The big outer shell of a robot has a gap ahead of the neck, so that it can be drawn off backward. This cover fills the gap. Datum: the top of the cross-beam, under the lidar's axis; distances run ahead and up, in mm.

- The gap is 180.8 wide. The shell is 3 thick and must be carried along both sides.
- The body's surface should run on. On the middle line it is 28 up at 121 ahead, 22 at 171 and 10 at 201.
- The lidar's eye is 67 up and looks 15° down over the nose.
- The neck's foot reaches 53 ahead over a width of 108, and 39 ahead over 149.
- The cross-beam has M4 captive nuts 99 to each side, 58 ahead, reached from above once the shell is off.
- At the front it may rest on the nose panel's rim, 60.5 below the datum and 228 to 231 ahead. The skin ends level with the shell's lower edge, 68 below.
- Sun, rain, a leaning hand. 150 a year; our press takes 400 mm.

At 171 ahead the lidar's lowest beam is 67 − 171 × tan 15° = 21 up, but the body's surface is at 22, so it would be in the way. The cover therefore has a scoop about 160 wide. Its floor is about 8 up there, which clears the beam by 13.

It needs laps, wells and ribs that formed sheet can't give, and it fits the press, so it is moulded in ABS with 3 mm walls. It is painted, since bare ABS grows brittle in the sun.

Each side has a lap 9 wide and 130 long, set one wall below the surface, on which the shell lies flush. The laps' ends lean 4° so that the mould halves shut without rubbing.

Two ears with 10 mm wells take the M4 screws under the shell, out of sight. Their holes are 5.5 wide, so a 7 mm head alone would bear on a ring of only 15 mm². At 0.5 N m a screw pulls about 625 N, or 42 MPa there, and ABS yields at about 40. Each head therefore sits on a stainless steel washer 8 across and 0.5 thick, which brings that down to 24 MPa. A wider one wouldn't lie flat, since the well's rounded corner leaves a floor of 8.4. Two thin ribs, 40 either side of the middle, stand on the nose panel's rim and carry a leaning hand. The rear edge follows the neck's foot with a 0.4 gap.

The model, in CadQuery:

```python
"""Hood. Stays when the upper shell is drawn back off the neck.

The origin is on the floor, in the robot's middle plane. The brief's datum lies at y = 61, z = 371; ahead is -y.
"""

import math
import cadquery as cq

CLEAR = {2.5: 2.9, 3: 3.4, 4: 4.5, 5: 5.5, 6: 6.6}
AXLE_Y, AXLE_Z = -14, 142
PAN_Y = 61
WALL = 3.0
LAP = 8
BOND = 0.15  # play under the shell, which lifts off
DRAFT = 0.6
SHUT_DRAFT = 4  # lean of the edges along which the halves of a mould shut on each other
SHUT_TAPER = math.tan(math.radians(SHUT_DRAFT))
CORNER_R, ROOT_R = WALL / 2, 0.8  # in the mouldings' inside corners: between walls, and at bosses, ribs and seats
SEAM = 0.4
PLAN = [(0, -174), (60, -173.5), (100, -172), (132, -168), (158, -159), (177, -143), (190, -114), (196, -75), (197, -30), (197, 60), (197, 150),
        (196, 230), (192, 295), (182, 337), (163, 362), (130, 375), (70, 382), (0, 384)]  # left half, at the belt line
LEAN = [(100, 200, -186, 390), (187, 200, -186, 390), (312, 197, -174, 384), (410, 182, -152, 374)]  # z, half width, nose y, tail y
CROWN_X = (0, 90, 140, 180, 225)
CROWN = [(-195, 328, 324, 316, 300, 274), (-160, 366, 363, 355, 339, 313), (-140, 381, 379, 371, 354, 328), (-110, 393, 391, 383, 366, 340),
         (-60, 399, 398, 390, 373, 347), (20, 401, 401, 394, 378, 353), (100, 401, 400, 394, 381, 359), (180, 396, 395, 390, 379, 359),
         (260, 387, 386, 381, 370, 352), (320, 378, 377, 372, 361, 344), (360, 370, 368, 363, 352, 335), (400, 357, 354, 348, 337, 320)]  # y, then z at CROWN_X
SHOULDER_R = 6
FLARE_R, FLARE_LIP, FLARE_OUT, FLARE_HALF = 184, 150, 27, 150  # brow over the wheel
BELT_Z, TAIL_BELT_Z = 303, 322
SHELL_FOOT = 236
HOOD_HALF, HOOD_END, HOOD_LAP, HOOD_LAP_Y = 90, 22, 9, (-118, 12)
HOOD_SCREWS, HOOD_EAR = [(-99, 3), (99, 3)], (15.5, 10)  # ears under the shell: outside and well
HOOD_RIB_X, HOOD_RIB_Y, HOOD_REST = 40, -164, BELT_Z + LAP - 0.5
SCOOP_HALF, SCOOP_SLOPE, SCOOP_BLEND, SCOOP = 80, 0.58, 4, [(-140, 377.5), (24, 386)]  # floor of the hood's scoop: y, z
OPENING_R = 9
BRIDGE_Z = 371
NECK_HALF = 74.5
FOOT_Y = (-39, 53)
TONGUE_HALF = 54
TONGUE_Y = -53

PLAN_CURVE = cq.Edge.makeSpline([cq.Vector(*p) for p in PLAN], [cq.Vector(1, 0), cq.Vector(-1, 0)])
PLAN_POINTS = {}  # points of the plan outline already found


def outline(points):
    """A sketch through (x, y) points. A third number rounds that corner."""
    sketch = cq.Sketch().polygon([p[:2] for p in [*points, points[0]]])
    for x, y, size in (p for p in points if len(p) > 2):
        sketch = sketch.reset().vertices(cq.selectors.NearestToPointSelector((x, y, 0))).fillet(size)
    return sketch.reset()


def both_sides(half):
    """An outline that is symmetric about x = 0, from its half."""
    return [*half, *[(-p[0], *p[1:]) for p in half[::-1]]]


def cone(diameter, start, length, angle=DRAFT):
    """An upright cone that widens toward its top."""
    top = diameter / 2 + length * math.tan(math.radians(angle))
    return cq.Workplane(obj=cq.Solid.makeCone(diameter / 2, top, length, cq.Vector(*start), cq.Vector(0, 0, 1)))


def inside_corners(body, longer=20):
    """The edges, of that length or more, at which two faces meet in a sharp inside corner."""
    solid = body.solids().val()
    corners = []
    for edge in solid.Edges():
        if edge.Length() <= longer:
            continue
        middle = edge.positionAt(0.5)
        normals = [face.normalAt(middle).normalized() for face in edge.ancestors(solid, "Face").Faces()]
        a, b = normals[0], normals[-1]
        if a.cross(b).Length > 0.6 and solid.isInside(middle + (a - b) * 0.05):
            corners.append(edge)
    return corners


def between(rows, z):
    """The row at z, on straight lines between the given ones."""
    low, high = next(((a, b) for a, b in zip(rows, rows[1:]) if z <= b[0]), rows[-2:])
    return [u + (v - u) * (z - low[0]) / (high[0] - low[0]) for u, v in zip(low[1:], high[1:])]


def ease(t):
    t = min(max(t, 0), 1)
    return t * t * (3 - 2 * t)


def plan_point(t):
    """The plan outline from the nose (0) round the left side to the tail (1)."""
    if not 0 <= t <= 1:
        x, y = plan_point(abs(t) if t < 0 else 2 - t)
        return -x, y
    if t not in PLAN_POINTS:
        PLAN_POINTS[t] = PLAN_CURVE.positionAt(t).toTuple()[:2]
    return PLAN_POINTS[t]


def flare(point):
    """The brow over each wheel."""
    reach = math.hypot(point.y - AXLE_Y, point.z - AXLE_Z)
    out = FLARE_OUT * max(1 - ((point.y - AXLE_Y) / FLARE_HALF) ** 2, 0) * ease((FLARE_R - reach) / (FLARE_R - FLARE_LIP))
    return cq.Vector(math.copysign(out, point.x), 0, 0)


def wall_point(t, z, inset=0.0):
    """A point of the upright skin, moved in by inset square to it."""
    def shaped(t, z):
        (x, y), (half, nose, tail) = plan_point(t), between(LEAN, z)
        point = cq.Vector(x * half / LEAN[2][1], y * (nose / LEAN[2][2] if y < 0 else tail / LEAN[2][3]), z)
        return point + flare(point)

    normal = (shaped(t + 0.002, z) - shaped(t - 0.002, z)).cross(shaped(t, z + 2) - shaped(t, z - 2)).normalized()
    return shaped(t, z) - normal * inset


def wall_body(stations, levels, inset):
    """A loft through the skin's outlines, all round."""
    rings = []
    steps = [k / (len(stations) - 1) for k in range(len(stations))]
    for z in levels:
        points = [wall_point(t, z, inset) for t in stations]
        if z in (levels[0], levels[-1]):
            points = [cq.Vector(p.x, p.y, z) for p in points]
        rings.append(cq.Wire.assembleEdges([cq.Edge.makeSpline(points[:-1], periodic=True, parameters=steps)]))
    return cq.Solid.makeLoft(rings)


def spread(first, last, count):
    return [first + (last - first) * k / count for k in range(count + 1)]


def crown_body(inset):
    """All that lies under the crowned deck, lofted from nose to tail."""
    grid = [[cq.Vector(s * x, row[0], z) for s, x, z in [(-1, *p) for p in zip(CROWN_X[:0:-1], row[:1:-1])] + [(1, *p) for p in zip(CROWN_X, row[1:])]]
            for row in CROWN]
    across = [cq.Edge.makeSpline(row, parameters=[p.x for p in row]) for row in grid]
    lines = [cq.Edge.makeSpline([e.positionAt(x, mode="parameter") for e in across], parameters=[row[0] for row in CROWN])
             for x in spread(-CROWN_X[-1], CROWN_X[-1], 14)]
    grid = [[e.positionAt(y, mode="parameter") for e in lines] for y in spread(CROWN[0][0], CROWN[-1][0], 26)]

    def near(seq, k):
        return seq[max(k - 1, 0)], seq[min(k + 1, len(seq) - 1)]

    sections = []
    for j, row in enumerate(grid):
        top = []
        for i, p in enumerate(row):
            (a, b), (c, d) = near(row, i), near([r[i] for r in grid], j)
            top.append(p - cq.Vector(0, 0, inset / (b - a).cross(d - c).normalized().z))
        feet = [cq.Vector(p.x, p.y, SHELL_FOOT - 20) for p in (top[-1], top[0])]
        corners = [top[-1], *feet, top[0]]
        sections.append(cq.Wire.assembleEdges([
            cq.Edge.makeSpline(top, parameters=list(range(len(top)))),
            *[cq.Edge.makeLine(a, b) for a, b in zip(corners, corners[1:])],
        ]))
    return cq.Solid.makeLoft(sections)


def upper_body(inset):
    """The upper skin as one solid: leaning walls with their brows under the crown, the shoulder rounded."""
    walls = wall_body(spread(-1, 1, 110), [*range(SHELL_FOOT, 329, 7), 340, 356, 374, 392, 410], inset)
    return (
        cq.Workplane(obj=walls)
        .intersect(crown_body(inset))
        .solids()
        .edges()
        .filter(lambda e: e.BoundingBox().zmin > TAIL_BELT_Z)
        .fillet(SHOULDER_R - inset)
    )


def scoop(grow=0, end=HOOD_END + 5):
    """The hollow in the hood, which lets the lidar look down."""
    sections = []
    for y in (-165, end):
        floor, half = between(SCOOP, y)[0] - grow, SCOOP_HALF + grow * SCOOP_SLOPE
        section = outline(both_sides([(half, floor, 6 + grow), (half + 40 * SCOOP_SLOPE, floor + 40)]))
        sections.append(section.moved(cq.Location((0, 0, -y))))
    return cq.Workplane("XZ").placeSketch(*sections).loft(ruled=True)


def lap_room(x0, x1):
    """The stretch that the hood's lap takes, from x0 to x1; its ends lean outward for the mould."""
    (front, rear), lean = HOOD_LAP_Y, 40 * SHUT_TAPER
    return (
        cq.Workplane("YZ", origin=(x0, 0, 0))
        .polyline([(front + lean, BRIDGE_Z - 20), (rear - lean, BRIDGE_Z - 20), (rear + lean, BRIDGE_Z + 60), (front - lean, BRIDGE_Z + 60)])
        .close()
        .extrude(x1 - x0)
    )


def hood_lap():
    """The left one of the laps that the shell lies on."""
    under = (
        lap_room(HOOD_HALF - 2 * HOOD_LAP, HOOD_HALF + 2 * HOOD_LAP)
        .cut(scoop(WALL))
        .intersect(crown_body(2 * WALL))
        .edges()
        .filter(lambda e: e.Length() > 100 and e.Center().z > SCOOP[1][1])
        .edges("<X")
        .fillet(CORNER_R)
    )
    lap = lap_room(HOOD_HALF - 6, HOOD_HALF).intersect(crown_body(WALL / 2))
    lap = lap.union(lap_room(HOOD_HALF - 6, HOOD_HALF + HOOD_LAP).intersect(crown_body(WALL + BOND)))
    lap = lap.newObject(inside_corners(lap)).fillet(ROOT_R)
    return lap.cut(scoop(WALL / 2)).cut(under)


def foot_plan(grow=0):
    half, tongue = NECK_HALF + grow, TONGUE_HALF + grow
    return outline(both_sides([(tongue, TONGUE_Y - grow, 3 + grow), (tongue, FOOT_Y[0] - grow, 8 - grow),
                               (half, FOOT_Y[0] - grow, 5 + grow), (half, FOOT_Y[1] + grow, OPENING_R + grow)]))


def on_scoop_rim(edge):
    """Whether an edge is one where the scoop breaks through the crown, ahead of the hood's end."""
    middle = edge.Center()
    return middle.y < HOOD_END and middle.z > (375 if middle.y < -130 else 390)


room = upper_body(WALL).intersect(
    cq.Workplane("XY", origin=(-110, -200, BELT_Z - 5)).box(220, 240, 425 - BELT_Z, centered=False)
)
room = room.cut(scoop(WALL))
rib_height = 360 - HOOD_REST
rib_grow = 2 * rib_height * math.tan(math.radians(DRAFT))
for x in (-HOOD_RIB_X, HOOD_RIB_X):  # they stand on the nose panel's rim
    rib = (
        cq.Workplane("XY", origin=(x, (HOOD_RIB_Y - 180) / 2, HOOD_REST))
        .rect(1.4, HOOD_RIB_Y + 180)
        .workplane(offset=rib_height)
        .rect(1.4 + rib_grow, HOOD_RIB_Y + 180 + rib_grow)
        .loft(ruled=True)
    )
    room = room.cut(rib)

lap = hood_lap()
hood = upper_body(0).cut(scoop())
hood = hood.edges().filter(on_scoop_rim).fillet(SCOOP_BLEND)
hood = hood.intersect(
    cq.Workplane("XY", origin=(0, 0, BELT_Z))
    .placeSketch(outline(both_sides([(HOOD_HALF, -200), (HOOD_HALF, HOOD_END, OPENING_R)])))
    .extrude(420 - BELT_Z)
)
hood = hood.cut(room).union(lap).union(lap.mirror("YZ"))

under_shell = crown_body(WALL + BOND)
for x, y in HOOD_SCREWS:  # ears, screwed to the bridge from above, with a washer 8 across under each head
    hood = hood.union(cone(HOOD_EAR[0], (x, y, BRIDGE_Z), 40).intersect(under_shell))
    hood = hood.cut(cone(HOOD_EAR[1], (x, y, BRIDGE_Z + WALL), 40))
    hood = hood.cut(cq.Workplane("XY", origin=(x, y, BRIDGE_Z)).circle((CLEAR[4] + 1) / 2).extrude(WALL))

hood = hood.newObject([e for e in inside_corners(hood, 15) if e.positionAt(0.5).z < SCOOP[1][1]]).fillet(ROOT_R)
hood = hood.cut(
    cq.Workplane("XY", origin=(0, PAN_Y, BRIDGE_Z)).placeSketch(foot_plan(SEAM)).extrude(420 - BRIDGE_Z)
)

result = hood
```
